This is the shaft of a 2.2 kW motor; 20,000 a year. Measure everything from the shoulder behind the customer's end, positive into the motor.

- Customer's end: 28 mm, 60 long, seat for an 8 x 7 x 50 key with 31 over the key, M10 thread in the end.
- Two ball bearings, 30 bore, 16 wide, at 15 to 31 and 246 to 262. The first takes thrust both ways.
- Rubber lip seals on 30 mm at 2.5 to 9.5 and 270.5 to 277.5.
- Rotor core, 38 bore, from 75 to 205, put on from the customer's end. Its air gap is only 0.3 mm.
- Plastic fan, 24 bore with a flat 10.5 from the axis, hub from 283 to 307. A cover's inside is at 336.

Peak torque is 64 N m. A belt may pull 1,200 N sideways at the middle of the customer's end.

Strength is not the hard part; running true is. C45 bar is turned, and the seats are then ground between centres, so that they share one axis. The centre in the fan's end is a 60-degree cone, 6 mm wide at its mouth. A bare cone would end 5.2 mm deep, and the machine's point could ride on its bottom instead of on its flank. So a 2.5 mm pilot hole goes on to 7 mm from the end face, tip included, which leaves 1.8 mm free beyond the machine's point.

The 30.01 mm journals press the bearings against 36 mm shoulders. A 28.6 mm groove takes a circlip outside the first bearing, which locks it both ways. Undercuts 2 mm wide let the rings seat fully. The worst one sees 62 N m on 29.4 mm, or 25 MPa in bending. The 36 mm body bends by about 0.012 mm at the rotor, little of the 0.3 mm gap.

The core's seat is 38.07 mm, a shrink fit that carries the torque without a key. A 40 mm collar at 205 stops the core.

Behind the rear journal, 24.1 mm with a flat drives the fan, and a second groove takes its circlip. Cones at the journals' outer ends lead the seal lips on. The keyway is 4 mm deep: 28 − 4 + 7 = 31.

The part in build123d (millimetres):

```python
"""Shaft."""

from math import radians, tan
from build123d import *

HOLES_ALONG = 140
FIRST_HOLE = 70
END_D, END_L = 28, 60
KEY_W = 8
KEY_L = 50
KEYWAY_DEPTH = 4
KEYWAY_W = KEY_W - 0.03  # P9
MIDDLE = FIRST_HOLE + HOLES_ALONG / 2
DRAFT = 1.5
TAP_DRILL = {3: 2.5, 4: 3.3, 5: 4.2, 6: 5, 8: 6.8, 10: 8.5, 25: 23.5}
DRILL_POINT = 140
FRAME_L = 204
END_THREAD = (10, 22, 28)
BEARING_BORE = 30
BEARING_W = 16
BEARING_FLOOR = 23
WAVE_H = 3
FRONT, REAR = MIDDLE - FRAME_L / 2, MIDDLE + FRAME_L / 2
CORE_L = 130
ROTOR_BORE = 38
JOURNAL_D, BODY_D, ROTOR_SEAT_D, FAN_BORE, FAN_FLAT, FAN_GRIP = BEARING_BORE + 0.01, 36, ROTOR_BORE + 0.07, 24, 10.5, 0.1
COLLAR_D, COLLAR_L = 40, 4  # the rotor core's stop
FRONT_BEARING_X = FRONT - BEARING_FLOOR
REAR_BEARING_X = REAR + BEARING_FLOOR - WAVE_H - BEARING_W
FAN_X, FAN_HUB_L, SHAFT_TAIL = 283, 24, 312
FAN_CLIP_X = FAN_X + FAN_HUB_L + 0.15  # room for the moulded hub's scatter
UNDERCUT_W, UNDERCUT_DEPTH, END_SINK, TAIL_SINK = 2, 0.3, 13, 6
TAIL_PILOT_D, TAIL_PILOT_DEPTH = 2.5, 7  # room for the machine centre's point; the depth is from the end face to the hole's tip
JOURNAL_CLIP, FAN_CLIP = (28.6, 1.5, 1.6), (22.9, 1.2, 1.3)  # DIN 471 for 30 and 24: groove diameter, thickness, groove width
FAN_R = 86


def slope(length, angle=DRAFT):
    return length * tan(radians(angle))


def outline(*points):
    """A face through (x, y) corners; (x, y, r) is a corner rounded to r."""
    with BuildSketch() as face:
        with BuildLine():
            Polyline([p[:2] for p in points], close=True)
        make_face()
        for x, y, r in (p for p in points if len(p) == 3):
            fillet(face.vertices().sort_by_distance((x, y, 0))[0], r)
    return face.sketch


def turned(*points):
    """A body of revolution about z, from (radius, z) corners."""
    with BuildPart() as body:
        with BuildSketch(Plane.XZ):
            add(outline(*points))
        revolve(axis=Axis.Z)
    return body.part


def tapped(d, thread, depth):
    """The room of a blind tapped hole, from z = 0 down."""
    r = TAP_DRILL[d] / 2
    return turned((0, 0), (d / 2, 0), (d / 2, -thread), (r, -thread), (r, -depth), (0, -depth - slope(r, 90 - DRILL_POINT / 2)))


END_CHAMFER, STEP_CHAMFER, SHORT_CONE, LONG_CONE = (1, 1), (0.3, 0.3), (0.4, 1.2), (1.5, 4)  # the cones lead the seals' lips and the core on
SEAT_X, COLLAR_X = MIDDLE - CORE_L / 2 - 2, MIDDLE + CORE_L / 2
SHAFT_STEPS = [(END_D, -END_L, 0, END_CHAMFER), (JOURNAL_D, 0, FRONT_BEARING_X + BEARING_W, SHORT_CONE), (BODY_D, FRONT_BEARING_X + BEARING_W, SEAT_X, STEP_CHAMFER),
               (ROTOR_SEAT_D, SEAT_X, COLLAR_X, SHORT_CONE), (COLLAR_D, COLLAR_X, COLLAR_X + COLLAR_L, STEP_CHAMFER), (BODY_D, COLLAR_X + COLLAR_L, REAR_BEARING_X, STEP_CHAMFER),
               (JOURNAL_D, REAR_BEARING_X, FAN_X, LONG_CONE), (FAN_BORE + FAN_GRIP, FAN_X, SHAFT_TAIL, END_CHAMFER)]
SHAFT_GROOVES = [(END_D - 2 * UNDERCUT_DEPTH, -UNDERCUT_W, UNDERCUT_W), (JOURNAL_CLIP[0], FRONT_BEARING_X - JOURNAL_CLIP[2], JOURNAL_CLIP[2]),
                 (BEARING_BORE - 2 * UNDERCUT_DEPTH, FRONT_BEARING_X + BEARING_W - UNDERCUT_W, UNDERCUT_W), (ROTOR_BORE - 2 * UNDERCUT_DEPTH, COLLAR_X - UNDERCUT_W, UNDERCUT_W),
                 (BEARING_BORE - 2 * UNDERCUT_DEPTH, REAR_BEARING_X, UNDERCUT_W), (FAN_CLIP[0], FAN_CLIP_X, FAN_CLIP[2])]

profile = []
for d, start, end, (deep, long) in SHAFT_STEPS:
    r = d / 2
    profile += [(r - deep, start), (r, start + long), (r, end)] if start < MIDDLE else [(r, start), (r, end - long), (r - deep, end)]
with BuildPart() as shaft:
    pilot, tip = TAIL_PILOT_D / 2, SHAFT_TAIL - TAIL_PILOT_DEPTH
    add(turned((0, -END_L), *profile, (TAIL_SINK / 2, SHAFT_TAIL), (pilot, SHAFT_TAIL - slope(TAIL_SINK / 2 - pilot, 60)),
               (pilot, tip + slope(pilot, 90 - DRILL_POINT / 2)), (0, tip)))
    for d, start, width in SHAFT_GROOVES:
        add(turned((d / 2, start), (BODY_D, start), (BODY_D, start + width), (d / 2, start + width)), mode=Mode.SUBTRACT)
    with Locations(Location((0, 0, -END_L), (180, 0, 0))):  # M10 hole with a 60-degree centre at its mouth
        add(tapped(*END_THREAD), mode=Mode.SUBTRACT)
        add(turned((0, 0), (END_SINK / 2, 0), (0, -slope(END_SINK / 2, 60))), mode=Mode.SUBTRACT)
    with BuildSketch(Plane.ZX.offset(END_D / 2)), Locations((-END_L / 2, 0)):
        SlotOverall(KEY_L, KEYWAY_W)
    extrude(amount=-KEYWAY_DEPTH, mode=Mode.SUBTRACT)
    with Locations((0, FAN_FLAT, FAN_X)):  # the flat that drives the fan
        Box(FAN_BORE, FAN_BORE, FAN_R, align=(Align.CENTER, Align.MIN, Align.MIN), mode=Mode.SUBTRACT)

result = shaft.part
```
